An air-driven carriage runs on a flat steel base under a box-shaped cover, and this part is one of the cover's two long upright walls, through which the operator must see the carriage. Measured from the inner face of the cover's end wall, a fixed iron block begins at 219 mm, and ISO 13857 allows no slot wider than 4 mm in front of it; the underside of the cover's roof is 48 mm above the base. Machinery reaches 33 mm out from the centre line and the base's flat top ends at 50 mm; the wall is joined to the roof, the end wall and a short cross panel, and we need 20 a year.

The wall needs to be clear, stiff enough to stand by itself and easy to join, so it is a plain rectangle of acrylic, 216 x 48 x 5 mm. The length leaves 3 mm to the iron block, inside the 4 mm limit but free of contact. The height fills the space between base and roof.

At 5 mm thick the wall fits easily between the machinery and the edge of the base, and its top edge gives 216 x 5 = 1,080 mm² for cement. With cemented joints it needs no holes, which would be places for cracks to start.

It is laser-cut from cast sheet. The cut leaves stress in the edges, and solvent cement would craze them, so the panel is annealed before it is joined.

CAD program (FreeCAD, mm):

```python
"""Left guard side, built lying flat with its middle on the origin: x runs along the wall, y up it, z through its thickness."""

import FreeCAD as App
import Part
from FreeCAD import Vector

SHUTTLE_X = -20
BASE_X = (-253, 221)
BASE_Z = 17
BASE_T = 19
DECK = BASE_Z + BASE_T
GIB = (96, 19, 8)
GUIDE_W = 28
FINGER_GAP = 3  # the slot on each side of the guide admits no fingertip, to ISO 13857
GUARD_T = 5
LEFT_GUARD = dict(x=(BASE_X[0], SHUTTLE_X - GUIDE_W / 2 - FINGER_GAP), top=89)


def flat_plate(w, h, t):
    """A plate about the origin."""
    return Part.makeBox(w, h, t, Vector(-w / 2, -h / 2, 0))


g = LEFT_GUARD

result = flat_plate(g["x"][1] - g["x"][0], g["top"] - GUARD_T - DECK, GUARD_T)
Part.show(result)
```
